A welding robot stands on a steel box column, 200 mm square with 8 mm walls and 500 mm high, fillet-welded all round its foot to a 15 mm floor plate. Design the stiffener that braces this joint, one at the middle of each column face. The floor plate runs at least 150 mm out from every face, and a top plate overhangs the column's upper end. Hard starts of the arm put an overturning moment of 2 kN m on the foot, in any direction and many times a day. The stiffeners stand where people walk and clean. 1,600 are needed a year.

If one stiffener took the whole 2 kN m, about 300 mm from the column's far face to its toe, the toe would push with 6.7 kN. A flat triangular plate handles that easily, so I cut it by laser from 12 mm S235, which welds to column and floor plate without special care.

It is 400 high and 100 wide, so it braces most of the column and stays well inside the floor plate. The toe is 30 high and the top 20 wide, because a sharp point would burn away in welding. At the toe the shear is 6,700/(12 x 30) = 19 MPa.

The inner corner is cut off by 15 x 15, so that the plate passes over the column's own weld. The outer edges are chamfered by 0.4 on both sides for hands and paint. The chamfer misses the short edge across the thickness at the top's outer corner: left plain, it would be a sharp 102 degrees, 415 mm above the floor, where a leg or a wiping hand meets it. So that corner is rounded by 5 mm in the laser cut.

The model, in FreeCAD:

```python
"""Gusset, drawn lying flat: x runs out from the column's face, y up from the floor plate, z through the thickness."""

import FreeCAD as App
import Part
from FreeCAD import Vector

EDGE_BREAK = 0.4  # chamfer or round on the cut edges of pieces too large to tumble
GUSSET_T = 12
GUSSET = [(15, 0), (100, 0), (100, 30), (20, 400), (0, 400), (0, 15)]
TOP_CORNER, TOP_RADIUS = Vector(20, 400, 0), 5  # the top's outer corner is rounded for legs and hands


def outline_edges(part):
    """The outer edges on both sides of a flat plate."""
    return [edge for edge in part.Edges if abs(edge.CenterOfMass.z - GUSSET_T / 2) > GUSSET_T / 2 - 0.01]


outline = Part.makePolygon([Vector(x, y, 0) for x, y in GUSSET + GUSSET[:1]])
part = Part.Face(outline).extrude(Vector(0, 0, GUSSET_T))

corner = TOP_CORNER + Vector(0, 0, GUSSET_T / 2)
part = part.makeFillet(TOP_RADIUS, [edge for edge in part.Edges if edge.CenterOfMass.distanceToPoint(corner) < 0.01])
part = part.makeChamfer(EDGE_BREAK, outline_edges(part))

result = part
Part.show(result)
```
